Two handles, one on each side, hold a telescope tube in its base. One design must serve both sides, so we need 6,000 a year for 3,000 telescopes.

Take the outer face of the side panel as zero. The panel is 18 mm thick with a 16 mm hole. An M10 nut (1.5 mm pitch, 10 mm thick) sits in the tube's hub, with its near face 22.7 mm inward. The tube's shell is 46 mm inward and must not be touched. Outside the panel, 11 mm of washer and bearing lie under one handle, and 2.5 mm of washer and gap under the other. The washer against the handle is 20 mm across.

A gloved hand tightens them in the cold, and the telescope may be lifted by both together, with 125 N on each.

The same stud has to reach the nut through either stack. I mould the grip round the head of an M10 x 45 bolt, which leaves 42 mm standing out. Through the 11 mm stack it engages 8.3 mm of thread. Through the 2.5 mm stack it passes the whole nut and stops 6.5 mm short of the shell.

The body is PA6-GF30, 92 mm long for a full hand, and widens from 24.5 to 28 mm so that it doesn't slip away. Eight shallow flutes give a gloved hand hold. It is hollow from the outer end, because a solid grip would sink and cool slowly; both inside and outside taper, so core and mould release. Some 3 mm of plastic lies in front of the bolt's head and 3.1 mm behind it.

With 125 N at the far end, the hollow's root, counted only out to the bottoms of the flutes, sees 125 x 78 x 11.8 / 10,600 = 11 MPa, far below what the material bears. The 23 mm inner face covers the washer.

CAD program (OpenSCAD, mm):

```openscad
// Side grip. z = 0 is its inner face, against the washer, not the panel's face; z points outward, away from the panel.

$fn = 96;

GRIP_L = 92;
GRIP_FLOOR = 3;
eps = 0.01;

module grip() {
    rotate_extrude()
        polygon([
            [0, 0], [11.5, 0], [12.25, 1], [14, GRIP_L], [10.5, GRIP_L],
            [8.75, 14], [7.5, 12.5], [0, 12.5],
        ]);
}

module bolt_hole() {
    translate([0, 0, -eps])
        cylinder(r = 5, h = GRIP_FLOOR + 2 * eps);
}

module flute() {
    translate([14.6, 0, 0])
        rotate([0, 0.8, 0])
            translate([0, 0, -1])
                cylinder(r = 3, h = GRIP_L + 2);
}

// pocket for the bolt head
module bolt_head() {
    translate([0, 0, GRIP_FLOOR])
        cylinder(d = 16 / cos(30), h = 6.4, $fn = 6);
}

difference() {
    grip();
    bolt_hole();

    // flutes
    for (angle = [0 : 45 : 315])
        rotate([0, 0, angle + 22.5])
            flute();

    bolt_head();
}
```
